This link joins a large robot's shoulder to its elbow, 1,075 mm above; 600 a year. From the shoulder axis, x is forward, y left and z up. The shoulder reducer, 330 mm across with 18 M16 screws on a 276 mm circle, meets it at y = 67, facing left; a 60 mm support shaft enters from the right, between y = −266 and −202. The elbow reducer, also 330 mm across, with M12 threads within 148 mm of its axis, meets it at y = −215, facing left. Either reducer gives 13.7 kN·m at peak. A balancer's eye, 44 mm wide, pulls up to 58 kN on a 50 mm pin at x = −148, y = −100, z = −23. Two 28 mm hoses must run inside. Buffered stops act 252 mm from the shoulder and near the elbow.

The two reducer faces lie 282 mm apart sideways, so the link is twisted as well as bent. A closed hollow section suits that, and it also houses the hoses. I sand-cast it in ductile iron round one long core, with a small core for the eye's slot; a weldment would put seams through the curved transition.

The general wall is 13 mm. The hoses enter through a slot in the hub, which cuts the closed section, so a pad inside takes the wall from 13 to 38 mm where the slot ends, and the outer corners have an 18 mm radius. That stays the place to test first. The balancer's slot is 70 mm wide, and the pin is held in bosses on both sides of it.

The shoulder stop is a lug 50 mm thick with a buffer on each flank: 13.7 / 0.252 = 54 kN from a stalled drive. Thirty-three M12 screws hold the elbow reducer.

The part in FreeCAD (millimetres):

```python
"""Lower arm."""

import math
import FreeCAD as App
import Part
from FreeCAD import Vector


class Facing:
    """A face cut from top to level over an outline."""

    def __init__(self, side, outline, top, level):
        self.side, self.outline, self.top, self.level = side, outline, top, level


class Pocket(Facing):
    """A recess with upright walls."""


class Bore:
    """A round seat. A fit has a lead-in."""

    def __init__(self, side, at, d, top, level, fit=False):
        self.side, self.at, self.d, self.top, self.level, self.fit = side, at, d, top, level, fit


class Holes:
    """A pattern of holes; kind is drill, tap, ream or flat (a counterbore or spot face)."""

    def __init__(self, side, at, d, top, depth, kind="drill"):
        self.side, self.at, self.d, self.top, self.depth, self.kind = side, at, d, top, depth, kind


class Damper:
    """A polyurethane block on a steel back plate, held by two screws."""

    def __init__(self, length, height, screw, apart):
        self.length, self.height, self.screw, self.apart = length, height, screw, apart


def polar(r, angle, about=(0, 0)):
    return about[0] + r * math.cos(math.radians(angle)), about[1] + r * math.sin(math.radians(angle))


def disc(at, r):
    return [(*at, r)]


def oblong(u0, u1, v0, v1, r):
    return [(u0 + r, v0 + r, r), (u1 - r, v0 + r, r), (u1 - r, v1 - r, r), (u0 + r, v1 - r, r)]


def swung(outline, angle, about):
    """An outline turned about its origin and set there."""
    return [(*polar(v, angle + 90, polar(u, angle, about)), r) for u, v, r in outline]


def zero_seats(side, top, *places):
    """Two neighbouring links each have a reamed seat; the two pins of that axis's gauge go in only at zero."""
    return Holes(side, list(places), 8, top, 9, "ream")


def grown(outline, by):
    return [(u, v, r + by) for u, v, r in outline]


LOWER_ARM = 1075
RANGE = {1: (-180, 180), 2: (-65, 85), 3: (-180, 60), 4: (-300, 300), 5: (-120, 120), 6: (-360, 360)}
O = (0, 0)
DRAFT = 1.3
STOCK = 4  # on cast faces that are machined
LEAD_IN = 0.8
PITCH = {3: 0.5, 4: 0.7, 5: 0.8, 6: 1, 8: 1.25, 10: 1.5, 12: 1.75, 16: 2, 20: 2.5, 24: 3}


class Reducer:
    def __init__(self, carrier, near):
        self.carrier = carrier  # radius
        self.near = near  # flange face, from the output face


RV2 = Reducer(165, 55)  # axes 2 and 3
DAMPER2 = Damper(100, 60, 8, 60)
DAMPER3 = Damper(70, 50, 8, 40)
RING_FACE = 122
BALANCER_Y = -100
EYE = (-148, -23)
DAMPER2_AT = (41, 252)
LUG_HALF = 25
ELBOW = (0, LOWER_ARM)
ARM_PARTING, ARM_FACE, ARM_WALL = -228, -340, 13
HUB_FACE = RING_FACE - RV2.near
HEAD_INNER, HEAD_OUTER = -215, -250
ARM_ROWS = [(-60, -140, 168, -100, 120, -258, 8, -5), (40, -160, 217, -115, 160, -258, 8, -5), (140, -140, 251, -95, 175, -260, 4, -9),
            (220, -106, 265, -62, 160, -288, -10, -24), (300, -82, 269, -36, 150, -332, -42, -56), (390, -90, 263, -45, 148, -340, -84, -98),
            (490, -128, 252, -88, 141, -340, -124, -138), (590, -165, 242, -122, 136, -340, -152, -168), (690, -194, 236, -152, 135, -340, -180, -202),
            (790, -215, 236, -178, 138, -340, -209, -234), (890, -232, 236, -198, 150, -340, -213, -240), (1000, -242, 218, -210, 165, -340, -213, -240)]
HEAD = [(*ELBOW, 180), (-188, 990, 48), (-170, 890, 40), (170, 890, 40), (176, 975, 44)]
PANEL_RECESS = oblong(-12, 116, 286, 424, 34)
ARM_PADS, UPPER_PADS, HUB_PAD = [(-54, 498), (96, 498)], [(-54, 800), (96, 800)], (65, 100)
HOSE_SLOT = [(0, -40, 20), (-200, -140, 20), (-200, -220, 20), (240, -220, 20), (240, 46, 20)]
HOSE_SLOT_Y, HOSE_SLOT_R = (17, -51), 18  # its two sides, and the radius in the outer one's corners
SLOT_PAD, SLOT_PAD_Y = oblong(130, 290, -60, 150, 34), (20, -30)  # thickens the inner wall from the hub to the front flank, where the slot ends
CABLE_WINDOW = oblong(-75, 120, 450, 600, 30)
FOOT_SCREWS = Holes("+Y", [polar(138, a + b) for a in (30, 150, 270) for b in (-30, -18, -6, 6, 18, 30)], 16, HUB_FACE, 28, "tap")
HEAD_ROWS = ((148, (-30, -20, -10, 0, 10, 20, 30)), (122, (-12, 0, 12)), (96, (0,)))
HEAD_SCREWS = Holes("+Y", [polar(r, a + b, ELBOW) for a in (30, 150, 270) for r, row in HEAD_ROWS for b in row], 13.5, HEAD_INNER, 38)
EYE_BOSS, EYE_BOSS_Y, EYE_WELL = 50, (-182, -14), 42  # radius and ends of the boss that bears the balancer's pin, and radius of the well that leads to its head
EYE_SCREW = Holes("-Y", [EYE], 16, -40, 30, "tap")
LUG2_Z = (DAMPER2_AT[1] - DAMPER2.length / 2, DAMPER2_AT[1] + DAMPER2.length / 2)
DAMPER2_SCREWS = Holes("+X", [(DAMPER2_AT[0], DAMPER2_AT[1] + s * DAMPER2.apart / 2) for s in (-1, 1)], DAMPER2.screw, LUG_HALF, 2 * LUG_HALF + 3, "tap")
DAMPER3_AT, STOP3_ANGLE, LUG3_T, LUG3_TOP = (263, -175), 30, 40, -155
LUG3_R, LUG3_FACE = (DAMPER3_AT[0] - DAMPER3.length / 2, DAMPER3_AT[0] + DAMPER3.length / 2), LUG_HALF + DAMPER3.height
LUGS3 = {s: STOP3_ANGLE - end + s for end, s in zip(RANGE[3], (1, -1))}
DAMPER3_SCREWS = [(App.Placement(Vector(0, 0, LOWER_ARM), App.Rotation(Vector(0, 1, 0), -angle)),
                   Holes("-Z" if s > 0 else "+Z", [(DAMPER3_AT[0] + k * DAMPER3.apart / 2, DAMPER3_AT[1]) for k in (-1, 1)], DAMPER3.screw, s * LUG3_FACE, 17, "tap"))
                  for s, angle in LUGS3.items()]


def by_lug3(s, beyond, start, end, corner):
    """An oblong along an elbow lug, from start to end behind its face."""
    return swung(oblong(LUG3_R[0] - beyond, LUG3_R[1] + beyond, *sorted((s * (LUG3_FACE + start), s * (LUG3_FACE + end))), corner), LUGS3[s], ELBOW)


LOWER_ARM_CUTS = {
    "hub face": Facing("+Y", disc(O, 176), HUB_FACE + 3 + STOCK, HUB_FACE + 3),
    "carrier 2 seat": Bore("+Y", O, 2 * RV2.carrier, HUB_FACE + 3, HUB_FACE, True),
    "carrier 2 screws": FOOT_SCREWS,
    **{f"lug 2 {name}": Pocket("+Y", oblong(x, x + 24, LUG2_Z[0] - 11, LUG2_Z[1] + 11, 11), 69, 12) for name, x in (("front", LUG_HALF), ("back", -LUG_HALF - 24))},
    "shaft boss": Facing("-Y", disc(O, 56), -270, -266),
    "shaft seat": Bore("-Y", O, 60, -266, -186, True),
    "pin head": Bore("-Y", EYE, 60, -268, -170),
    "pin seat": Bore("-Y", EYE, 50, -170, EYE_SCREW.top, True),
    "pad holes": Holes("-Y", ARM_PADS, 12, ARM_FACE - 5, 24, "tap"),
    "head face": Facing("+Y", disc(ELBOW, 176), HEAD_INNER + 3 + STOCK, HEAD_INNER + 3),
    "carrier 3 seat": Bore("+Y", ELBOW, 2 * RV2.carrier, HEAD_INNER + 3, HEAD_INNER, True),
    "carrier 3 screws": HEAD_SCREWS,
    **{f"lug 3 {name}": Pocket("+Y", by_lug3(s, 11, -24, 0, 11), LUG3_TOP + 1, -197) for name, s in (("back", 1), ("front", -1))},
    "damper screws": DAMPER2_SCREWS, "securing screw": EYE_SCREW,
    "zero seat 2": zero_seats("+Y", 68, (0, 284)), "zero seat 3": zero_seats("+Y", LUG3_TOP, swung([(DAMPER3_AT[0], -LUG3_FACE - 26, 0)], LUGS3[-1], ELBOW)[0][:2]),
    "head counterbores": Holes("-Y", HEAD_SCREWS.at, 20, HEAD_OUTER - 50, 60, "flat"),
    "accessory holes": Holes("-Y", UPPER_PADS, 12, ARM_FACE - 2, 22, "tap"), "hub pad hole": Holes("-Y", [HUB_PAD], 16, -267, 23, "tap"),
    "clamp holes": Holes("-Y", [(-48, 850), (48, 850)], 8, ARM_FACE, 20, "tap"),
}


def way(side):
    return Vector(*((1 if side[0] == "+" else -1) * (side[1] == axis) for axis in "XYZ"))


def spot(side, at, level):
    return Vector(*{"X": (level, *at), "Y": (at[0], level, at[1]), "Z": (*at, level)}[side[-1]])


def seat(side, at, level):
    """The place on a face, with z pointing out of it."""
    return App.Placement(spot(side, at, level), App.Rotation(Vector(0, 0, 1), way(side)))


def wrap(outline):
    """For each circle of an outline, the outward directions at which the line meets and leaves it."""
    leaves = [math.degrees(math.atan2(b[1] - a[1], b[0] - a[0]) - math.acos(round((a[2] - b[2]) / math.dist(a[:2], b[:2]), 12))) for a, b in zip(outline, outline[1:] + outline[:1])]
    return [(a, a + (b - a) % 360 if c[2] >= 0 else a - (a - b) % 360) for c, a, b in zip(outline, leaves[-1:] + leaves, leaves)]


def profile(axis, outline, level):
    """The wire of an outline, square to an axis."""
    if len(outline) == 1:
        u, v, r = outline[0]
        return Part.Wire([Part.makeCircle(r, spot(axis, (u, v), level), way("+" + axis))])
    arcs = [[spot(axis, polar(r, t, (u, v)), level) for t in (a, (a + b) / 2, b)] for (u, v, r), (a, b) in zip(outline, wrap(outline))]
    edges = []
    for arc, following in zip(arcs, arcs[1:] + arcs[:1]):
        edges.append(Part.Arc(*arc).toShape())
        if (following[0] - arc[2]).Length > 1e-6:
            edges.append(Part.LineSegment(arc[2], following[0]).toShape())
    return Part.Wire(edges)


def slab(axis, outline, start, end, edge=0.0, draft=DRAFT):
    """An outline drawn from one level to another with draft, its far edge rounded."""
    along = way(("+" if end > start else "-") + axis)
    if draft:
        inset = abs(end - start) * math.tan(math.radians(draft))
        part = Part.makeLoft([profile(axis, outline, start), profile(axis, grown(outline, -inset), end)], True, True)
    else:
        part = Part.Face(profile(axis, outline, start)).extrude(along * abs(end - start))
    if edge:
        far = max(part.Faces, key=lambda face: face.CenterOfMass.dot(along))
        part = part.makeFillet(edge, far.Edges)
    return part


def prism(axis, outline, start, end):
    return slab(axis, outline, start, end, draft=0)


def rounded(corners, place):
    """The wire of a polygon with corners (u, v) or (u, v, corner radius); place gives the point in space."""
    points = [place(*c[:2]) for c in corners]
    stops = []
    for i, corner in enumerate(corners):
        p = points[i]
        if len(corner) == 2:
            stops.append([p])
            continue
        r = corner[2]
        a = (points[i - 1] - p).normalize()
        b = (points[(i + 1) % len(points)] - p).normalize()
        half = a.getAngle(b) / 2
        reach = r / math.tan(half)
        stops.append([p + a * reach, p + (a + b).normalize() * (r / math.sin(half) - r), p + b * reach])
    edges = []
    for stop, following in zip(stops, stops[1:] + stops[:1]):
        if len(stop) == 3:
            edges.append(Part.Arc(*stop).toShape())
        edges.append(Part.LineSegment(stop[-1], following[0]).toShape())
    return Part.Wire(edges)


def spun(axis, points, at=O):
    """A half section (r, level) or (r, level, corner radius) revolved about an axis."""
    section = Part.Face(rounded(points, lambda r, level: Vector(r, 0, level)))
    part = section.revolve(Vector(0, 0, 0), Vector(0, 0, 1), 360)
    return part.transformed(seat("+" + axis, at, 0).toMatrix())


def drill_size(holes):
    return round(holes.d - PITCH[holes.d] + 0.001, 1) if holes.kind == "tap" else holes.d


def drill_depth(holes):
    return holes.depth + 2 * PITCH[holes.d] if holes.kind == "tap" else holes.depth


def hole(holes):
    """One hole of a pattern, from z = 0 down."""
    r, core, deep = holes.d / 2, drill_size(holes) / 2, drill_depth(holes)
    if holes.kind == "flat":
        return spun("Z", [(0, 0), (r, 0), (r, -deep), (0, -deep)])
    step = [(r, -holes.depth), (core, -holes.depth)] if core < r else []
    return spun("Z", [(0, 1), (r, 1), *step, (core, -deep), (0, -deep - 0.6 * core)])


def swept(cut):
    """The room that a face, pocket, bore or hole pattern takes."""
    if isinstance(cut, Holes):
        tool = hole(cut)
        return [tool.transformed(seat(cut.side, at, cut.top).toMatrix()) for at in cut.at]
    if isinstance(cut, Bore):
        r, deep, lead = cut.d / 2, abs(cut.top - cut.level), LEAD_IN * cut.fit
        wall = [(r + lead + 0.5, 0.5), (r, -lead)] if lead else [(r, 0.5)]
        tool = spun("Z", [*wall, (r, -deep), (0, -deep), (0, 0.5)])
        return [tool.transformed(seat(cut.side, cut.at, cut.top).toMatrix())]
    outline = cut.outline if isinstance(cut, Pocket) else grown(cut.outline, 8)
    return [prism(cut.side[1], outline, cut.level, cut.top + math.copysign(0.5, cut.top - cut.level))]


def machine(part, cuts):
    """Takes faces, pockets, bores and holes off a piece."""
    for kind in (Facing, Bore, Holes):
        part = part.cut([tool for cut in cuts.values() if isinstance(cut, kind) for tool in swept(cut)])
    return part


def blend(part, tool, radius):
    """Takes a tool off a part and fillets the seam that it made."""
    left = part.cut(tool)
    old = Part.Compound(part.Edges + tool.Edges)
    seam = []
    for edge in left.Edges:
        middle = edge.valueAt((edge.FirstParameter + edge.LastParameter) / 2)
        if Part.Vertex(middle).distToShape(old)[0] > 0.001:
            seam.append(edge)
    return left.makeFillet(radius, seam)


def even(rows, count=23):
    """Rows at even steps, on smooth curves that pass through the given ones and never overshoot them."""
    rates = [[(v - u) / (b[0] - a[0]) for u, v in zip(a, b)] for a, b in zip(rows, rows[1:])]
    slopes = [rates[0], *([2 * p * q / (p + q) if p * q > 0 else 0 for p, q in zip(a, b)] for a, b in zip(rates, rates[1:])), rates[-1]]
    for z in (rows[0][0] + (rows[-1][0] - rows[0][0]) * i / (count - 1) for i in range(count)):
        k = min(sum(row[0] <= z for row in rows), len(rates)) - 1
        h = rows[k + 1][0] - rows[k][0]
        t = (z - rows[k][0]) / h
        yield [(1 + 2 * t) * (1 - t) ** 2 * a + t * (1 - t) ** 2 * h * p + t * t * (3 - 2 * t) * b + t * t * (t - 1) * h * q for a, b, p, q in zip(rows[k], rows[k + 1], slopes[k], slopes[k + 1])]


def arm_section(z, corners):
    return rounded(corners, lambda x, y: Vector(x, y, z))


def lower_arm_outside():
    sections, lean = [], math.tan(math.radians(2))
    for z, back, front, flat0, flat1, outer, inner, _ in even(ARM_ROWS):
        land, deep = (ARM_PARTING - outer) * 0.3, inner - ARM_PARTING
        r, soft = min(0.5 * deep, 34), 0.25 * (ARM_PARTING - outer)
        sections.append(arm_section(z, [(back, ARM_PARTING), (back + 1.6 * land * lean, ARM_PARTING - 1.6 * land, 1.4 * soft), (flat0, outer, 1.4 * soft), (flat1, outer, soft),
                                        (front - land * lean, ARM_PARTING - land, soft), (front, ARM_PARTING), (front - deep * lean, inner, r), (back + deep * lean, inner, r)]))
    arm = Part.makeLoft(sections, True, False, False, 8)
    arm = arm.cut(spun("Y", [(0, -243), (470, -243, 22), (505, -350), (0, -350)], (0, 1410)))  # the scoop round the mouth
    arm = arm.fuse(slab("Y", HEAD, ARM_PARTING, HEAD_OUTER, 12, 3))
    arm = arm.fuse(slab("Y", disc(ELBOW, 40), ARM_PARTING, HEAD_OUTER - 4, 3))
    arm = arm.fuse(slab("Y", HEAD, ARM_PARTING, -217, 4, 3))
    arm = arm.fuse(slab("Y", disc(ELBOW, 176), -222, HEAD_INNER + 3 + STOCK))
    hub = spun("Y", [(0, -270), (56, -270), (62, -264), (194, -264, 20), (196, ARM_PARTING + 1), (189, 20, 10), (178, 22), (176, HUB_FACE + 3 + STOCK), (0, HUB_FACE + 3 + STOCK)])
    arm = arm.fuse(hub.rotated(Vector(0, 0, 0), Vector(0, 1, 0), 90))
    arm = arm.cut(slab("Y", PANEL_RECESS, -345, -322, 4, 12))
    for at in ARM_PADS:
        arm = arm.fuse(slab("Y", disc(at, 24), -332, ARM_FACE - 5, 2, 15))
    for at in UPPER_PADS:
        arm = arm.fuse(slab("Y", disc(at, 20), -335, ARM_FACE - 2, 1.5, 15))
    arm = arm.fuse(slab("Y", disc(HUB_PAD, 29), -258, -267, 2, 15))
    arm = arm.fuse(slab("Y", oblong(-44, 44, 150, LUG2_Z[1] + 8, 14), -54, 10, 4))  # the stop lugs and their root
    arm = arm.fuse(slab("Y", oblong(-LUG_HALF - 5, LUG_HALF + 5, *LUG2_Z, 6), 5, 68))
    for s in LUGS3:
        arm = arm.fuse(slab("Y", by_lug3(s, 1, -5, LUG3_T, 6), -222, LUG3_TOP))
    return arm


EYE_SLOT = [(-128, 6, 50), (-250, 270, 20), (-300, 270, 20), (-300, -260, 20), (-70, -260, 20)]


def lower_arm_rooms():
    sections = []
    for z, back, front, flat0, flat1, outer, _, floor in even(ARM_ROWS):
        land, inset, top = (ARM_PARTING - outer) * 0.3, ARM_WALL + 2, outer + ARM_WALL
        side = inset + 0.035 * max(floor - ARM_PARTING, 0)
        sections.append(arm_section(z, [(back + inset, max(ARM_PARTING - 1.6 * land + 5, top + 14), 8), (flat0 + 6, top, 8), (flat1 - 5, top, 8),
                                        (front - inset, max(ARM_PARTING - land + 5, top + 16), 6), (front - side - 4, floor, 6), (back + side + 4, floor, 6)]))
    room = Part.makeLoft(sections, True, False, False, 8)
    hub = spun("Y", [(180, -249, 12), (174, 6, 12), (108, 22), (104, 120), (0, 120), (0, -249)])
    room = room.fuse(hub.rotated(Vector(0, 0, 0), Vector(0, 1, 0), 180))
    room = blend(room, slab("Y", SLOT_PAD, *SLOT_PAD_Y, 10, 15), 6)
    room = room.cut(spun("Y", [(0, -260), (54, -260), (50, -188, 6), (0, -188)]))  # the shoulder shaft's boss
    room = room.cut(prism("Y", grown(EYE_SLOT, 13), BALANCER_Y - 48, BALANCER_Y + 48))
    room = room.cut(prism("Y", [(*EYE, EYE_BOSS), (EYE[0] - 60, EYE[1], 56)], *EYE_BOSS_Y))
    room = room.cut(prism("Y", disc(EYE, EYE_WELL), -280, EYE_BOSS_Y[0]))
    room = room.cut(prism("Y", grown(PANEL_RECESS, 12), -350, -310))
    room = room.cut(prism("Y", oblong(-300, 300, 880, 1100, 20), HEAD_OUTER - 0.5, -200))
    room = room.fuse(slab("Y", CABLE_WINDOW, -215, -50))
    room = room.fuse(slab("Y", HOSE_SLOT, *HOSE_SLOT_Y, HOSE_SLOT_R, 0))
    return [*room.Solids, prism("Y", EYE_SLOT, BALANCER_Y - 35, BALANCER_Y + 35), *(slab("Y", disc(at, 26), -300, -176) for at in (EYE, O)),
            slab("Y", disc(EYE, 25 - STOCK), -180, BALANCER_Y)]  # the pin's outer seat is cored through to the slot


arm = lower_arm_outside()
arm = arm.cut(lower_arm_rooms())
arm = machine(arm, LOWER_ARM_CUTS)
arm = arm.cut([tool.transformed(place.toMatrix()) for place, holes in DAMPER3_SCREWS for tool in swept(holes)])

result = arm.removeSplitter()
Part.show(result)
```
